Fixed to a motor housing, this part carries a wheel's planet gears and inner bearing; 4,000 a year. From the housing's front face, positive toward the wheel, it meets the housing bore (103.92, O-ring 101 × 1.5) and M5 tie screws on 113.5 mm, 30° and 60° into each quarter; a rotor bearing 28 × 8 from −0.5 to 7.5; a shaft seal 25 × 5 from −6.2 to −1.2; winding heads, 65 to 98 mm across, up to −1; a glued seal disc, bore 85.4, at 6; a wheel bearing, bore 80, from 7 to 17; three 8 mm pins from 8 to 38, 24 mm off axis at 0°, 120°, 240°, with 39.5 mm planets and their washers from 16.8; and a cap at 30.2 (pilot bore 73, 2 deep, M6 screws 29 mm off axis at 60°, 180°, 300°), which carries the outer wheel bearing from 28 to 38. The wheel brings 3,000 N radially at 26 mm, 1,000 N sideways at 82.5 mm radius, and 1,020 N per pin.

All the wheel's load passes through this part into the housing, so flange, bearing journal and posts are one piece of C45. It is forged, turned from both sides, and blackened. The planet pockets and pin holes are cut in one set-up, which keeps the three axes true to each other.

Pockets of 20.5 mm radius clear the planets by 0.7 mm and leave three posts between them. The posts end in a 72.97 mm pilot for the cap and take its M6 screws. The pins press into 7.98 mm holes and are held over 8.8 mm.

The flange is 6 mm thick and threaded for the eight M5 tie screws. Behind it, a 103.87 mm spigot holds the O-ring in a groove. A recess 6.5 mm deep leaves 1 mm over the winding heads. A groove in the 28 mm bore takes a circlip that locates the rotor bearing.

CAD program (CadQuery, mm):

```python
"""Carrier. The black flange, with the journal of the inner wheel bearing and three posts between the planets.

z = 0 is the flange's face toward the wheel, and z rises toward the housing: a place measured from the housing's front face is 6 - z.
Names with Z_ are heights from the tyre's outer face, where the housing's front face lies at 46.
"""

import math
import cadquery as cq

PITCH = {2.5: 0.45, 3: 0.5, 4: 0.7, 5: 0.8, 6: 1.0}
TAP_DRILL = {2.5: 2.05, 3: 2.5, 4: 3.3, 5: 4.2, 6: 5.0}
DRILL_POINT = 140
SLIP = 0.05  # play of a spigot, taken off the shaft
CLOSE = 0.03  # play of a pilot that carries a bearing, taken off the shaft
PRESS = 0.02  # interference of a planet pin in its hole
SHRUNK = 0.08  # interference of the stator in its housing
GLAND = 1.2
GROOVE_W = 2
MODULE = 0.8
SUN_TEETH = 12
PLANET_TEETH = 48
PLANET_AT = MODULE * (SUN_TEETH + PLANET_TEETH) / 2
PLANETS, POSTS = (0, 120, 240), (60, 180, 300)
PLANET_W, Z_PLANET = 9.5, 19  # the teeth sweep past the wheel bearings' inner rings
PIN_D, PIN_L, Z_PIN = 8, 30, 8
WASHER_T = 0.5
SPACER_T = 3
END_PLAY = 0.2
POCKET_R, POST_BORE, POST_SCREW_AT = 20.5, 38, 29
MAIN_D = 80
MAIN_W = 10
MAIN_SHOULDER = 85
Z_INNER_BEARING = 29
Z_POST_END = Z_PLANET - END_PLAY - SPACER_T
Z_POCKET = Z_PLANET + PLANET_W + END_PLAY + WASHER_T
CAP_PILOT = 73
CAP_PILOT_L = 2
Z_FLANGE, FLANGE_D, FLANGE_T, NOTCH_R, NOTCH_AT = 40, 121, 6, 2.5, 135
FRONT_SPIGOT_L = 6.5
BODY_PCD = 113.5
TIE_SCREWS = [quarter + a for quarter in (0, 90, 180, 270) for a in (30, 60)]
STATOR_D = 104
STATOR_SEAT_D = STATOR_D - SHRUNK
FORMER_D = 98
HEAD_ROOM = (57, FORMER_D + 0.8)  # the carrier's recess for the coils' heads
ROTOR_OD = 28
ROTOR_W = 8
Z_FRONT_BEARING = 38.5
SEAL_OD = 25
Z_SEAL = 47.2
BORE_CLIP_D = 29.4
BORE_CLIP_T = 1.2


def polar(radius, angle):
    return radius * math.cos(math.radians(angle)), radius * math.sin(math.radians(angle))


def on_circle(diameter, angles, *z):
    return [(*polar(diameter / 2, a), *z) for a in angles]


def chamfered(profile):
    """The corners (radius, z) of a turned profile, with its chamfers cut."""
    corners, points = [cq.Vector(p[0] / 2, p[1]) for p in profile], []
    for k, (p, corner) in enumerate(zip(profile, corners)):
        ways = (corners[k - 1], corners[(k + 1) % len(corners)])
        points += [corner + (way - corner).normalized() * p[2] for way in ways] if len(p) > 2 else [corner]
    return [(p.x, p.y) for p in points]


def turned(profile):
    return cq.Workplane("XZ").polyline(chamfered(profile)).close().revolve(360, (0, 0, 0), (0, 1, 0))


def groove(diameter, floor, start, width):
    return [(diameter, start), (floor, start), (floor, start + width), (diameter, start + width)]


def cone_height(diameter):
    return diameter / 2 / math.tan(math.radians(DRILL_POINT / 2))


def drill_depth(size, depth):
    return depth + 2 * PITCH[size]


def blind_hole(diameter, depth):
    """A drilled hole that goes up from z = 0."""
    return turned([(0, 0), (diameter, 0), (diameter, depth), (0, depth + cone_height(diameter))])


def tapped_hole(size, depth):
    """A blind thread that goes up from z = 0, with the tap drill's run-out above it."""
    core, deep = TAP_DRILL[size], drill_depth(size, depth)
    return turned([(0, 0), (size, 0), (size, depth), (core, depth), (core, deep), (0, deep + cone_height(core))])


POST_END, POCKET_FLOOR = Z_POST_END - Z_FLANGE, Z_POCKET - Z_FLANGE
JOURNAL_END = Z_INNER_BEARING + MAIN_W - Z_FLANGE
FRONT_SEAT, SEAL_SEAT = Z_FRONT_BEARING + ROTOR_W - Z_FLANGE, Z_SEAL - Z_FLANGE
CARRIER_BACK, POST_SHOULDER = FLANGE_T + FRONT_SPIGOT_L, POST_END + CAP_PILOT_L + 0.3
CARRIER_SPIGOT, CARRIER_GLAND = STATOR_SEAT_D - SLIP, STATOR_SEAT_D - 2 * GLAND
PIN_SEAT, PIN_HOLE, POST_THREAD = PIN_D - PRESS, Z_PIN + PIN_L + 1 - Z_POCKET, 9.5
CARRIER = [(POST_BORE, POST_END), (CAP_PILOT - CLOSE, POST_END, 0.5), (CAP_PILOT - CLOSE, POST_SHOULDER), (MAIN_D - 1, POST_SHOULDER, 0.5), (MAIN_D - 1, POCKET_FLOOR - 1),
           (MAIN_D, POCKET_FLOOR), (MAIN_D, JOURNAL_END), (MAIN_SHOULDER, JOURNAL_END), (MAIN_SHOULDER, 0), (FLANGE_D, 0, 0.3), (FLANGE_D, FLANGE_T, 0.3), (CARRIER_SPIGOT, FLANGE_T),
           *groove(CARRIER_SPIGOT, CARRIER_GLAND, FLANGE_T + 1, GROOVE_W), (CARRIER_SPIGOT, CARRIER_BACK, 0.4),
           (SEAL_OD, CARRIER_BACK, 0.5), (SEAL_OD, SEAL_SEAT), (SEAL_OD - 2, SEAL_SEAT), (SEAL_OD - 2, FRONT_SEAT), (ROTOR_OD, FRONT_SEAT),
           *groove(ROTOR_OD, BORE_CLIP_D, FRONT_SEAT - ROTOR_W, -BORE_CLIP_T - 0.1), (ROTOR_OD, POCKET_FLOOR, 0.5), (POST_BORE, POCKET_FLOOR)]

carrier = turned(CARRIER).cut(turned(groove(*HEAD_ROOM, FLANGE_T, FRONT_SPIGOT_L)))

pockets = (
    cq.Workplane("XY", origin=(0, 0, POST_END))
    .pushPoints(on_circle(2 * PLANET_AT, PLANETS))
    .circle(POCKET_R)
    .extrude(POCKET_FLOOR - POST_END)
)
carrier = carrier.cut(pockets)

for place in on_circle(2 * PLANET_AT, PLANETS, POCKET_FLOOR):
    carrier = carrier.cut(blind_hole(PIN_SEAT, PIN_HOLE).translate(place))
for place in on_circle(2 * POST_SCREW_AT, POSTS, POST_END):
    carrier = carrier.cut(tapped_hole(6, POST_THREAD).translate(place))

tie_holes = cq.Workplane("XY").pushPoints(on_circle(BODY_PCD, TIE_SCREWS)).circle(5 / 2).extrude(FLANGE_T)
notch = cq.Workplane("XY").pushPoints([polar(FLANGE_D / 2, NOTCH_AT)]).circle(NOTCH_R).extrude(FLANGE_T)
carrier = carrier.cut(tie_holes).cut(notch)

result = carrier
```
